- Covers the controller cabinet of a greenhouse robot, and serves as the place where the operator's pendant lies.
- Datum: middle of the cabinet; x rearward, y across.
- Cabinet: its upright rim measures 280 by 456 mm outside and is 1.5 mm thick. A sponge seal on it is 4.5 mm high when free and 3 when squeezed.
- Four M6 posts rise from the cabinet's floor at x −126 and 38, y ±190. Their length is cut to suit this part, which rests on their ends.
- Pendant: 1.6 kg, held by four rubber-coated magnets that need magnetic sheet for their 20 N each. It must stay put on rough ground.
- Dripping water from above; 12 a year.

The magnets decide the material: the lid must be steel. DC01 sheet of 1.5 mm does it, with powder coat against the drips. Four magnets hold 80 N, five times the pendant's 16 N.

The lid is a shallow tray with the cabinet's own outline, 280 by 456 mm, laser cut and bent on all four sides. Its rims stand on the seal, edge over edge, so water runs down outside and no flange is needed. They are 22 mm high, which keeps the large flat top from sagging between the posts and the edges from waving on the soft seal.

Four 6.6 mm holes lie over the posts. The lid comes down on the posts' ends, so their length, and not the fitter's hand, sets how far the seal is squeezed. The open corners have a gap of 0.5 mm between the rims, and at the bends a notch 4.5 mm square, which goes through the top. Both are closed with sealant; the notch is filled whole, over tape stuck inside, because drips fall straight on it.

The model, in build123d:

```python
"""Cabinet lid. Drawn upside down."""

from types import SimpleNamespace as Sizes
from build123d import *

CLEAR = {3: 3.4, 4: 4.5, 5: 5.5, 6: 6.6, 8: 9, 10: 11}
TUB = Sizes(l=850, w=430, h=139, t=3, z=278)
SIDE_T = 12
SIDE_IN = TUB.w / 2
SIDE_OUT = SIDE_IN + SIDE_T
RAIL = Sizes(w=40, h=40, l=2 * SIDE_OUT, top=542, at=(314, 438, 478, 602), wall=2.5, side=2, floor=2, web=2, boss=12)
CABINET = Sizes(l=280, w=456, h=208, t=1.5, x=440, lid_h=22, gap=3)
CABINET_POSTS = [(x - CABINET.x, y) for x in (RAIL.at[0], RAIL.at[2]) for y in (-190, 190)]
MID_BOTTOM = (Align.CENTER, Align.CENTER, Align.MIN)
MID_TOP = (Align.CENTER, Align.CENTER, Align.MAX)


def outline(*corners, plane=Plane.XY):
    """A closed polygon; a corner's third number is its radius."""
    with BuildSketch(plane) as shape:
        with BuildLine():
            Polyline(*[c[:2] for c in corners], close=True)
        make_face()
        for x, y, radius in [c for c in corners if len(c) > 2]:
            fillet(shape.vertices().sort_by_distance((x, y, 0))[0], radius)
    return shape.sketch


def folded(*line, t, r, plane=Plane.XZ):
    """The section of a bent sheet: one face follows the line, and the metal lies to the left of it."""
    points = [Vector(p) for p in line]
    ways = [(b - a).normalized() for a, b in zip(points, points[1:])]
    near, far = [], []
    for p, a, b in zip(points, ways[:1] + ways, ways + ways[-1:]):
        q, turn = p + Vector(-a.Y - b.Y, a.X + b.X) * (t / (1 + a.dot(b))), a.cross(b).Z
        bent = abs(turn) > 1e-6
        near.append((p.X, p.Y, r + t * (turn > 0))[:2 + bent])
        far.append((q.X, q.Y, r + t * (turn < 0))[:2 + bent])
    return outline(*near, *far[::-1], plane=plane)


def fold_tray(l, w, h, t):
    """A floor with four walls, bent at a radius of one thickness; the walls along l close the corners. The bead of sealant in each corner is left out"""
    extrude(folded((-l / 2, h), (-l / 2, 0), (l / 2, 0), (l / 2, h), t=t, r=t), w / 2 - 3 * t, both=True)
    extrude(folded((-w / 2, h), (-w / 2, 0), (w / 2, 0), (w / 2, h), t=t, r=t, plane=Plane.YZ), l / 2 - 3 * t, both=True)
    with Locations((0, 0, 3 * t)):
        with GridLocations(0, w - t, 1, 2):
            Box(l, t, h - 3 * t, align=MID_BOTTOM)
        with GridLocations(l - t, 0, 2, 1):
            Box(t, w - 2 * t - 1, h - 3 * t, align=MID_BOTTOM)


def drill(places, d, depth):
    with Locations(*places):
        Cylinder(d / 2, depth, align=MID_TOP, mode=Mode.SUBTRACT)


with BuildPart() as lid:
    fold_tray(CABINET.l, CABINET.w, CABINET.lid_h, CABINET.t)
    drill([Pos(x, y, CABINET.t) for x, y in CABINET_POSTS], CLEAR[6], CABINET.t)

result = lid.part
```
